In a combination knob, this plate feels four code collars and ties the knob to its fixed barrel until all four show their flats.

Datum: knob axis, z = 0 at the lid, x along the axles.
- Collars: radius 3.9 mm, flat at 1.6; axles at y = ±7.5, z = 14.8. They fill x = -7 to -4.9 and 0 to 2.1, and shift 1.9 mm toward -x for code changes.
- Wheels: 12.5 mm diameter, 2.6 wide, at x = ±3.5.
- Cover: slots 4.9 x 6.1 mm at x = ±12.
- Barrel: notches below them from z = 5.5 down to 3.
- Guide well: 4.7 mm wide at z = 8.1, narrowing 1.2° per side to z = -14.5. A 3.2 mm spring in it lifts with 3 N.
- Code-change slider: toes at y = ±4.8, z = 9.7 to 11, ending at x = 7.9. Block them until the code is right.

Twist: 4 N m. Spills occur. 3,000 a year.

The collars set the motion. With any of them round side down, the plate's top is at 14.8 - 3.9 = 10.9 mm; on four flats it rises 2.3. The dogs reach down to z = 3.5, so they bite 2.0 mm and clear by 0.3.

Each dog is 4.8 x 6 mm at its root. At 4 N m it carries 4,000 / (2 x 12) = 167 N, about 19 MPa on its bite. Zinc bears that, and one nickel-plated die casting makes the whole shape.

Two bars, 3 x 22 mm, stay under the collars in both of their positions. A keel 2.2 mm wide runs between the wheels and stiffens the 1.8 mm plate.

A tapered stem, 17.4 mm long and greased, keeps the plate level when only one collar presses. A spigot at its end holds the spring.

An ear at x = 5.5 to 7.7 blocks the slider's toes by 1.2 mm of height. Lifted, it clears them by 0.4.

CAD program (CadQuery, mm):

```python
"""Sensing plate. A bar under each pair of collars, a keel between the wheels, a dog at each end, and a greased stem that keeps it level."""

import cadquery as cq

DRAFT = 2
FLANGE_TOP = 5.5
WHEEL_PITCH = 7
AXLE_Z = 14.8
COLLAR_R = 3.9
PLATE_T, PLATE_BAR, KEEL, EAR = 1.8, (3, 22), (2.2, 2.4), (2.2, 12)
DOG_X = 12
DOG = (4.8, 6)
DOG_BITE = 2
PLATE_TOP = AXLE_Z - COLLAR_R
EAR_X = WHEEL_PITCH - PLATE_BAR[0] / 2
STEM_D, STEM_END, STEM_DRAFT, SPIGOT = 4.6, -6.5, 1.2, (2.3, 1.5)

face = cq.Workplane("XY", origin=(0, 0, PLATE_TOP))

bars = (
    face.pushPoints([(0, 0), (-WHEEL_PITCH, 0)])
    .rect(*PLATE_BAR)
    .extrude(-PLATE_T, taper=DRAFT)
)
ear = (
    face.pushPoints([(EAR_X + EAR[0] / 2, 0)])
    .rect(*EAR)
    .extrude(-PLATE_T, taper=DRAFT)
)
arm_x = (DOG_X + EAR_X) / 2
arms = (
    face.pushPoints([(-arm_x, 0), (arm_x, 0)])
    .rect(DOG_X - EAR_X, DOG[1])
    .extrude(-PLATE_T, taper=DRAFT)
)
keel = face.rect(2 * DOG_X, KEEL[0]).extrude(-KEEL[1], taper=DRAFT)
dogs = (
    face.pushPoints([(-DOG_X, 0), (DOG_X, 0)])
    .rect(*DOG)
    .extrude(FLANGE_TOP - DOG_BITE - PLATE_TOP, taper=DRAFT)
)
stem = face.circle(STEM_D / 2).extrude(STEM_END - PLATE_TOP, taper=STEM_DRAFT)
spigot = (  # holds the spring
    cq.Workplane("XY", origin=(0, 0, STEM_END))
    .circle(SPIGOT[0] / 2)
    .extrude(-SPIGOT[1], taper=3 * DRAFT)
)

result = (
    bars.union(ear)
    .union(arms)
    .union(keel)
    .union(dogs)
    .union(stem)
    .union(spigot)
)
```
